A servo motor's power socket has to stand upright on its housing, sealed to IP65 and earthed through metal; 20,000 a year. From a point on the housing's flat top, with x along the shaft, the housing has M3 threads at (±8, ±12.8), a lead window 14.8 x 19.4 mm centred at (-10, 0) and an M4 earth screw at (11.7, -5.2) whose lug stands 4.8 mm high, and a 1 mm rubber gasket lies on it that works at 0.8 mm. The socket above has a 38.1 mm square plate with M3 screws 29.4 mm apart, and seals on a second gasket like the first; below the plate hang a 29 mm barrel for 11.5 mm and solder cups for 15.5 mm; an earth lead 2 mm thick must loop round the cups with bends of 6 mm.

The part is a short square tube with a partial floor, which a two-part die forms directly in A380.

It is 41 mm square at the top, to carry the 38.1 mm plate, and 22 mm high. With the 0.8 mm gaps below and above it, the socket's barrel ends 12.1 mm above the housing, which leaves the earth lead room to loop beneath it.

The opening is 34 mm wide, with solid corners for four blind M3 threads. At the foot it runs right through, 19.4 mm wide, over the window and the earth screw. The ledges left on either side, 3 mm thick at the screws, take the M3 screws from inside, so their holes are not open to the weather.

Under each screw a 5.6 mm pad stands 0.8 mm below the seal face. The pads touch the housing metal to metal, which earths the pedestal and fixes the gasket's squeeze. The screw seats are spot-faced to 6.4 mm. Pads and seats stay unpainted.

The model, in CadQuery:

```python
"""Power pedestal. z = 0 is the face that the gasket seals on. Four bare pads stand on the housing: they earth the pedestal and set the gasket's squeeze."""

from math import cos, radians, sin, tan
import cadquery as cq

stock = 0.5  # machining stock on the die castings
draft_in = 3
clearance_hole = {3: 3.4, 4: 4.5, 5: 5.5}
thread_pitch = {3: 0.5, 4: 0.7, 5: 0.8, 6: 1}
gasket_gap = 0.8
lead_window = (14.8, 19.4)
pedestal_size = 41
pedestal_high = 22
pedestal_corner = 2
pedestal_draft = 1.3
pedestal_floor, pedestal_screws = 3, (16, 25.6)
earth_pad_d, screw_seat_d, screw_seat_deep = 5.6, 6.4, 0.3  # bare pads under the floor and bare seats on it
opening, opening_boss_r, opening_draft = 34, 3, 2
tapped_deep = 7  # blind M3 threads
plate_holes = 29.4


def slope(angle):
    return tan(radians(angle))


def turn(point, angle):
    x, y, a = point[0], point[1], radians(angle)
    return (x * cos(a) - y * sin(a), x * sin(a) + y * cos(a))


def pinwheel(*points):
    """The points on all four sides."""
    return [turn(p, 90 * side) for side in range(4) for p in points]


def corners(across, along):
    return [(i * across / 2, j * along / 2) for i, j in ((1, 1), (-1, 1), (-1, -1), (1, -1))]


def drill_deep(size, thread_deep):
    return thread_deep + 3 * thread_pitch[size]


def tapped(size, thread_deep):
    """A blind tapped hole that goes down from z = 0."""
    core, deep = (size - thread_pitch[size]) / 2, drill_deep(size, thread_deep)
    return (
        cq.Workplane("XZ")
        .polyline([(0, 0), (size / 2, 0), (size / 2, -thread_deep), (core, -thread_deep), (core, -deep), (0, -deep - core * slope(20))])
        .close()
        .revolve(360, (0, 0), (0, 1))
    )


def opening_outline():
    """The cored opening under a receptacle, between its four screw bosses."""
    edge, inner = opening / 2, plate_holes / 2 - opening_boss_r
    points = pinwheel((edge, inner), (inner, inner), (inner, edge))
    return (
        cq.Sketch()
        .polygon([*points, points[0]])
        .vertices("not(<X or >X or <Y or >Y)")
        .fillet(opening_boss_r)
        .reset()
        .vertices("<X or >X or <Y or >Y")
        .fillet(1.7)
        .reset()
    )


receptacle_screws = corners(plate_holes, plate_holes)
pedestal_holes = corners(*pedestal_screws)
floor_top = pedestal_floor + screw_seat_deep
top_down = cq.Plane(origin=(0, 0, pedestal_high + stock), xDir=(1, 0, 0), normal=(0, 0, -1))


def pedestal_core():
    """The opening, which runs right through between the two ledges that the screws bear on."""
    foot = -stock
    half, lean = lead_window[1] / 2, slope(draft_in)
    between_ledges = [(half + lean * z, z) for z in (foot, floor_top + 1)]
    window = (
        cq.Workplane("YZ")
        .polyline([*between_ledges, *[(-y, z) for y, z in reversed(between_ledges)]])
        .close()
        .extrude(opening, both=True)
    )
    through = (
        cq.Workplane(top_down)
        .placeSketch(opening_outline())
        .extrude(pedestal_high + stock - foot, taper=opening_draft)
        .intersect(window)
    )
    return (
        cq.Workplane(top_down)
        .placeSketch(opening_outline())
        .extrude(pedestal_high + stock - floor_top, taper=opening_draft)
        .faces("<Z")
        .edges()
        .fillet(0.8)
        .union(through)
    )


def pedestal_casting():
    return (
        cq.Workplane(top_down)
        .placeSketch(cq.Sketch().rect(pedestal_size, pedestal_size).vertices().fillet(pedestal_corner).reset())
        .extrude(pedestal_high + 2 * stock, taper=pedestal_draft)
        .cut(pedestal_core())
    )


machined = cq.Workplane("XY").box(2 * pedestal_size, 2 * pedestal_size, pedestal_high, centered=(True, True, False))
earth_pads = cq.Workplane("XY").pushPoints(pedestal_holes).circle(earth_pad_d / 2).extrude(-gasket_gap)

pedestal = (
    pedestal_casting()
    .intersect(machined)
    .union(earth_pads)
    .copyWorkplane(cq.Workplane("XY", origin=(0, 0, 2 * pedestal_floor)))
    .pushPoints(pedestal_holes)
    .cboreHole(clearance_hole[3], screw_seat_d, pedestal_floor)
)
for x, y in receptacle_screws:
    pedestal = pedestal.cut(tapped(3, tapped_deep).translate((x, y, pedestal_high)))

result = pedestal
```
